A dark mahogany drawer front, 1,016 × 236 mm on its show face, gets a pale line round its very edge. Please design the long pieces, top and bottom: two a drawer, 240 a year. Short pieces of the same width run down the ends and meet them at the corners.

The front is solid, with its grain along the 1,016. Joints cut from behind leave 10 mm of wood at the ends of the face, and most of that must remain. A lined keyhole starts 12 mm below the top edge, in the middle.

The line must lie flush, be sanded and varnished with the front, and stay put between 35 and 65% humidity. Fingers brush it whenever the drawer is used.

The line has to read from across a room yet stay clear of the keyhole. At 5 mm wide it leaves 7 mm of dark wood between them.

I use maple, which stays pale beside stained mahogany, as veneer strip 1 mm thick. That is enough to sand flush, and it leaves 9 of the 10 mm in front of the joints.

The grain runs along the strip, the same way as in the front, so the two move together and the glue line isn't sheared. The strip is the full 1,016 long on its outer edge.

Both ends are cut at 45 degrees, which brings the inner edge to 1,006. The corner then shows one clean diagonal and no end grain. A saw cuts both mitres from plain strip, and top and bottom pieces are alike.

CAD program (CadQuery, mm):

```python
"""Drawer long string. One mitred side of a frame; its outer edge lies along x."""

import cadquery as cq

WIDTH = 1150
GAP = 2
PILASTER, OPENING_H = 66, 240
OPENING_W = WIDTH - 2 * PILASTER
SLIDE = 0.5  # play of what runs or slips in wood
GLIDE = (12, 470, 0.5)  # PTFE tape on runners, kickers and guides
DRAWER_W = OPENING_W - 2 * (GLIDE[2] + SLIDE)
DRAWER_H = OPENING_H - GAP
VENEER = 1
EDGE_STRING = 5
DRAWER_FIELD = (DRAWER_W, DRAWER_H - GAP, EDGE_STRING)
field = DRAWER_FIELD
upright = 0

half = field[upright] / 2

result = (
    cq.Workplane("XZ")
    .polyline([
        (-half, 0),
        (half, 0),
        (half - field[2], field[2]),
        (-half + field[2], field[2]),
    ])
    .close()
    .extrude(-VENEER)
)
```
